Every line into a robot's base passes through this panel, which closes the base's rear and comes off for service. We need 1,000 a year.

Datum: the base's centreline and underside, seen from behind; x across, y up, in mm.

- Base: flat rear face, 123 wide and 177 high, with an opening 96 wide; M4 threads at (±55, 16), (±55, 92), (±55, 169).
- Plug tray of 1.52 mm stainless sheet, joined permanently behind: mouth 74 x 92, centred at (0, 56).
- Air unions: M14 at (-37, 145) and (-17, 145); M12 at (-37, 121).
- M25 blanking plug at (11, 148).
- 15-pin socket at (-4, 119): window 27 x 10.5, M3 screws 33.3 apart across.
- Network socket at (37, 146): window 17 wide and 15 high, M3 screws 27 apart upright.
- An M4 earth stud, welded to the outer face at (47, 26) without a hole, needs lasting bare-metal contact.

This is a flat panel with many openings, so it is one laser-cut blank with no further forming. Stainless 304 needs no paint, which leaves bare metal under the earth terminal, and it welds to the stainless tray. I use the tray's own gauge, 1.52 mm, so both sides of the weld heat alike.

The plate is 120 x 173 mm and stays inside the base's rear outline all round. Its window is exactly the tray's mouth, 74 x 92 mm, so the tray's inner walls run flush into it and plugs find no step. About 12 mm of sheet remains between this window and the 15-pin socket above.

The openings for the unions and the blanking plug are 0.3 mm over their threads. Six 4.5 mm holes take the M4 screws; the lower four hold the plate beside the window, where only 23 mm of sheet is left on each side.

The part in CadQuery (millimetres):

```python
"""Connector plate."""

import math
import cadquery as cq


def polar(radius, angle, about=(0, 0)):
    return (about[0] + radius * math.cos(math.radians(angle)), about[1] + radius * math.sin(math.radians(angle)))


def left_and_right(*points):
    """The points and their mirror images across the YZ plane."""
    return [(side * x, y) for x, y in points for side in (1, -1)]


CLEAR = {3: 3.4, 4: 4.5, 5: 5.5, 6: 6.6, 8: 9.0, 10: 11.0}
SHEET_T = 1.52
REAR_HALF, REAR_LOW, REAR_TOP = 60, 2, 175
REAR_SCREWS = left_and_right((55, 169), (55, 92), (55, 16))
NICHE_W = 74
NICHE_H = 92
NICHE_Y = 56
REAR_AIR_6, REAR_AIR_4, REAR_DSUB, REAR_LAN = [(-37, 145), (-17, 145)], (-37, 121), (-4, 119), (37, 146)
BLANK_AT = (11, 148)
BLANK_THREAD = 25
AIR_THREAD = {6: 14, 4: 12}
DSUB = dict(screws=33.3, window=(27, 10.5))  # DA-15
LAN = dict(screws=27, window=(15, 17))  # RJ45


def rounded_plate(width, height, radius, centre, way=0):
    return (
        cq.Workplane("XY")
        .box(width, height, SHEET_T, centered=(True, True, False))
        .edges("|Z")
        .fillet(radius)
        .rotate((0, 0, 0), (0, 0, 1), way)
        .translate((centre[0], centre[1], 0))
    )


def round_holes(plate, d, points):
    return plate.faces(">Z").workplane(origin=(0, 0, 0)).pushPoints(points).hole(d)


def socket_screws(socket, centre, way):
    return [polar(socket["screws"] / 2, way + turn, centre) for turn in (0, 180)]


def user_cutouts(plate, air_6, air_4, dsub, lan, lan_way):
    """Three air unions, the 15-pin socket and the network socket."""
    plate = round_holes(plate, AIR_THREAD[6] + 0.3, air_6)
    plate = round_holes(plate, AIR_THREAD[4] + 0.3, [air_4])
    for socket, centre, way in ((DSUB, dsub, 0), (LAN, lan, lan_way)):
        plate = plate.cut(rounded_plate(*socket["window"], 1, centre, way))
        plate = round_holes(plate, CLEAR[3], socket_screws(socket, centre, way))
    return plate


def connector_blank():
    blank = rounded_plate(2 * REAR_HALF, REAR_TOP - REAR_LOW, 2, (0, (REAR_LOW + REAR_TOP) / 2))
    blank = blank.cut(rounded_plate(NICHE_W, NICHE_H, 1.5, (0, NICHE_Y)))
    blank = round_holes(blank, CLEAR[4], REAR_SCREWS)
    blank = round_holes(blank, BLANK_THREAD + 0.3, [BLANK_AT])
    return user_cutouts(blank, REAR_AIR_6, REAR_AIR_4, REAR_DSUB, REAR_LAN, 90)


result = connector_blank()
```
